- On each side of a wheeled survey rover a sealed pod hangs on a hollow arm, and one foot of a folding camera mast stands above it. This part joins the three.
- Datum: arm axis; y rearward, z up.
- Arm: a 39 mm pilot and four M4 threads on a 50 mm circle, at 45°. Its flange is bedded on the inner face in polyurethane sealant, which makes the joint tight.
- Pod shell, on the outer face: a port 84 x 88 centred at (0, 18) with a 5 mm gasket round it, and M4 threads at (±43, -38), (±54, 22), (±50, 69).
- Mast pivot at (-17, 112): an M6 stud, with a 24 mm friction washer on the inner face. An M3 stop screw 17 mm below the pivot enters from inside.
- A vent with M12 thread opens the pod inward, above the arm. A safety wire from the mast ties on near the pivot.
- Wheels of 80 mm radius turn about (±145, -18).
- A hand may push the mast sideways, 241 mm above the pivot, with 50 N shared by two sides.
- Outdoors; 40 a year.

Everything here mates on two parallel faces, so a flat plate does the whole job: 3 mm 6061-T6, laser-cut, tumbled, tapped for the stop screw and powder coated. All holes go straight through, so the same plate serves left and right.

The plate is 120 mm wide, enough to cover port, gasket and the six shell screws. Its sides are cut back on a 90 mm radius about each wheel axis, which leaves 10 mm to the tyres.

An ear of 27 mm radius rises to the mast pivot and backs the whole friction washer. It widens downward, because a push on the mast bends it out of plane. At the stop and wire holes about 63 mm of width is left: 25 N x 260 mm / 94 mm³ = 69 MPa, a quarter of the yield strength.

The arm's pilot sits in a 39.3 mm hole, so the M4 screws only clamp. The vent's hole is 48 mm above the arm, inside the port. A 3.5 mm hole takes the wire.

CAD program (OpenSCAD, mm):

```openscad
/*
Pod plate. Drawn flat: X runs rearward, Y upward. The origin lies on the floor under the forward wheel axis, so the arm's axis is at (145, 98).
The places below count from an axle 290 further ahead; rear() takes that off.
*/

$fn = 96;

SIDES = [1, -1];  // behind the arm, ahead of it

function polar(radius, angle, centre = [0, 0]) = centre + radius * [cos(angle), sin(angle)];

function bolt_circle(diameter, count = 4, first = 45, centre = [0, 0]) =
    [for (k = [0 : count - 1]) polar(diameter / 2, first + 360 * k / count, centre)];

CLEAR_M4 = 4.5;
CLEAR_M6 = 6.4;
GLAND_HOLE = 12.4;  // for the vent's thread, M12 x 1.5
WHEEL_R = 80;
AXLE_Z = WHEEL_R;
AXLE_PITCH = 290;
AXLES = [0, AXLE_PITCH, 2 * AXLE_PITCH];
POD_PLATE_T = 3;
ARCH_R = 90;
POD_BOTTOM_Z = 52;
POD_FRONT = [320, 169];
POD_SLOPE = 5.5;
POD_BACK_Y = 560;
LANYARD_AT = [443, 191];
LANYARD_HOLE = 3.5;
OUTRIGGER_AT = [(AXLES[1] + AXLES[2]) / 2, 98];
OUTRIGGER_D = 39;
OUTRIGGER_PCD = 50;
POD_SCREWS = [for (p = [[43, 60], [54, 120], [50, 167]], s = SIDES)
    [OUTRIGGER_AT[0] + s * p[0], p[1]]];  // outside the gasket, into blind bosses
POD_PLATE_W = 120;
POD_VENT_AT = [OUTRIGGER_AT[0], 146];
MAST_PIVOT = [418, 210];
EAR_R = 27;
FOOT_STOP_R = 17;

function rear(point) = point - [AXLES[1], 0];

module pod_outline() {
    front = rear(POD_FRONT);
    back = POD_BACK_Y - AXLES[1];
    difference() {
        polygon([
            [front[0], POD_BOTTOM_Z],
            [back, POD_BOTTOM_Z],
            [back, front[1] + (back - front[0]) * tan(POD_SLOPE)],
            front
        ]);
        for (x = [0, AXLE_PITCH])
            translate([x, AXLE_Z]) circle(ARCH_R, $fn = 360);
    }
}

FOOT_STOP = MAST_PIVOT - [0, FOOT_STOP_R];

pivot = rear(MAST_PIVOT);
stop = rear(FOOT_STOP);
outrigger = rear(OUTRIGGER_AT);

module plate_outline() {
    intersection() {
        union() {
            pod_outline();
            translate(pivot) circle(EAR_R, $fn = 180);  // ear for the mast
            polygon([
                polar(EAR_R - 0.1, 155, pivot),
                [pivot[0] - 50, POD_FRONT[1] - 10],
                [pivot[0] + 40, POD_FRONT[1] - 10],
                polar(EAR_R - 0.1, 15, pivot)
            ]);
        }
        translate(outrigger) square([POD_PLATE_W, AXLE_PITCH], center = true);
    }
}

linear_extrude(POD_PLATE_T)
    difference() {
        plate_outline();
        translate(rear(POD_VENT_AT)) circle(d = GLAND_HOLE);
        translate(pivot) circle(d = CLEAR_M6);
        translate(stop) circle(1.5);
        translate(rear(LANYARD_AT)) circle(d = LANYARD_HOLE);
        translate(outrigger) circle(OUTRIGGER_D / 2 + 0.15, $fn = 180);
        for (p = bolt_circle(OUTRIGGER_PCD, centre = outrigger))
            translate(p) circle(d = CLEAR_M4);
        for (p = POD_SCREWS)
            translate(rear(p)) circle(d = CLEAR_M4);
    }
```
